Cold filler wire, 1.2 mm thick, has to be led from a wire drive to the weld pool beside a TIG torch. Heights count from the torch's tip, distances from its axis, all in one plane.

- Drive outlet: 50 mm out, face at 154 mm, with a 5 mm socket 8 mm deep.
- Clamp with a 5 mm bore: 50 mm out, from 133 to 148 mm.
- Clip on the torch: 5 mm slot reaching 35 mm out, from 79 to 89 mm.
- Gas nozzle: 21 mm across, tapering from 20 mm height to 15 mm across at 6 mm.

The wire should meet the pool 2 mm out and 3 mm below the tip, at 35° to the work, with 10 to 15 mm of it free. The only load is the wire's push; arc heat and spatter are constant. Make 200 a year.

Socket, clamp and slot all take a 5 mm tube. A 1.5 mm wall leaves a 2 mm bore, which gives the 1.2 mm wire 0.8 mm of play. Brass C260 bends cold and gives the wire a smooth path.

The tube starts 162 mm above the tip, in the drive's socket, and runs straight through clamp and clip, 50 mm out, down to 62 mm above the tip. A single bend of 55° then aims it at the pool at 35° to the work. Its mouth stops 12 mm short of the pool and about 3 mm from the nozzle.

The bend has a 60 mm radius for the wire's sake. Even with the bore's play, a 15 mm bend would force the wire to a radius of about 22 mm. That stretches its skin by 0.6/22 = 2.7%, and drawn steel wire springs back from only about 0.5%. It would come out with a curl of about 30 mm radius, and over its 12 free millimetres stray by 12²/(2 × 30) = 2.4 mm or more, toward the electrode's tip, which stands 3.6 mm off its line.

In the 60 mm bend the wire lies at a radius of about 67 mm, which stretches its skin by 0.6/67 = 0.9%. The 0.4% that doesn't spring back leaves a curl of 0.6/0.004 = 150 mm radius, and the wire strays by 12²/(2 × 150) = 0.5 mm. With the bore's play, 0.4 mm to either side, that is still less than 1 mm.

So wide a bend has to start 50 mm out, where the clip's slot doesn't reach. The clip's designer is asked to let the slot reach 57 mm out instead of 35, to grip the tube there.

The part in CadQuery (millimetres):

```python
"""Wire guide. x = 0 is the torch's axis, and the guide lies toward -x; z = 0 lies 232 mm above the torch's tip."""

import math
import cadquery as cq

TORCH_TIP = -232
WIRE_X = -50
WIRE_TUBE_D, WIRE_TUBE_WALL, WIRE_TUBE_R, WIRE_TUBE_TOP = 5, 1.5, 60, -70  # a tight bend would leave the wire curled
WIRE_AIM, WIRE_POOL, WIRE_STICKOUT = 35, (-2, TORCH_TIP - 3), 12


def polar(r, angle):
    return r * math.cos(math.radians(angle)), r * math.sin(math.radians(angle))


def wire_guide_corners():
    """Points (x, z) beside the torch: straight down from the wire drive, and aimed at the pool's edge."""
    (x, z), (dx, dz) = WIRE_POOL, polar(WIRE_STICKOUT, WIRE_AIM)
    aim = (x - WIRE_X) * math.tan(math.radians(WIRE_AIM))
    return [(WIRE_X, WIRE_TUBE_TOP), (WIRE_X, z + aim), (x - dx, z + dz)]


top, corner, end = wire_guide_corners()
setback = WIRE_TUBE_R * math.tan(math.radians((90 - WIRE_AIM) / 2))  # from the corner to either end of the bend
dx, dz = polar(setback, WIRE_AIM)

path = (
    cq.Workplane("XZ")
    .moveTo(*top)
    .lineTo(corner[0], corner[1] + setback)
    .tangentArcPoint((corner[0] + dx, corner[1] - dz), relative=False)
    .lineTo(*end)
)

guide = (
    cq.Workplane("XY", origin=(WIRE_X, 0, WIRE_TUBE_TOP))
    .circle(WIRE_TUBE_D / 2)
    .circle(WIRE_TUBE_D / 2 - WIRE_TUBE_WALL)
    .sweep(path)
)

result = guide
```
